A clockwork timer's rate depends on how deeply a rocking lever reaches into its wheel. This part is the lever's rear bearing, and it must let us shift that pivot at least 0.3 mm towards or away from the wheel.

It sits in a 4.0 mm hole through an ABS frame plate 1.5 mm thick. Datum: the hole's centre on the plate's front face, +x towards the wheel, +z forwards. The lever's nylon pivot is 1.0 mm in diameter and nominally stands at x = 0, y = −0.4. It runs from z = 0.25 to its shoulder at z = 1.65. It rocks up to 14 degrees either way, several times a second, with less than 0.1 N on it.

The adjustment is made once, from behind, with a hand tool. It must then stay put for good. A bell fitted later leaves 0.9 mm behind the plate. We need 200,000 a year.

Since the pivot's nominal place is 0.4 mm beside the hole's centre, a round plug with an off-centre bore does the whole job. Turning it by 60 degrees moves the pivot 0.4 × sin 60° = 0.35 mm along x, which covers the 0.3 asked for.

I mould it in acetal, which runs well against a nylon pivot. The plug is 4.08 mm in the 4.0 mm hole, so friction holds the setting. Its rear end is heat-staked into a rim 4.8 mm across and 0.4 mm high, inside the 0.9 mm available. A screwdriver slot 0.8 mm wide crosses that end.

In front, a flange 6 mm across rests on the plate and ends at z = 1.5, leaving the pivot's shoulder 0.15 mm of end play. The bore is 1.08 mm. It starts 0.2 mm below the plate's face, so the pivot's tip never touches bottom.

The model, in FreeCAD:

```python
"""Eccentric bearing."""

import FreeCAD as App
import Part
from FreeCAD import Vector

PLATE = 1.5  # thickness of the frame plate
REAR_Z = 11
PIVOT_R = 0.5
FINE = 0.04
TIGHT = 0.04
STAKE = 0.4  # width and height of a heat-staked rim
BOSS_Z = 12.5
ECCENTRIC, ECCENTRIC_R, SLOT = 0.4, 2, (0.8, 0.5)  # 60 degrees either way move this rear pivot 0.35, the lever's pallets, which meet the wheel further forward, 0.15, and the rate by about 10 %

flange = Part.makeCylinder(ECCENTRIC_R + 1, BOSS_Z - REAR_Z)
journal = Part.makeCylinder(ECCENTRIC_R + TIGHT, PLATE, Vector(0, 0, -PLATE))
rim = Part.makeCylinder(ECCENTRIC_R + STAKE, STAKE, Vector(0, 0, -PLATE - STAKE))
pivot_hole = Part.makeCylinder(PIVOT_R + FINE, 2, Vector(0, -ECCENTRIC, -0.2))
slot = Part.makeBox(SLOT[0], 3 * ECCENTRIC_R, 2, Vector(-SLOT[0] / 2, -1.5 * ECCENTRIC_R, SLOT[1] - PLATE - 2))

bearing = flange.multiFuse([journal, rim]).cut(pivot_hole).cut(slot).removeSplitter()

result = bearing
Part.show(result)
```
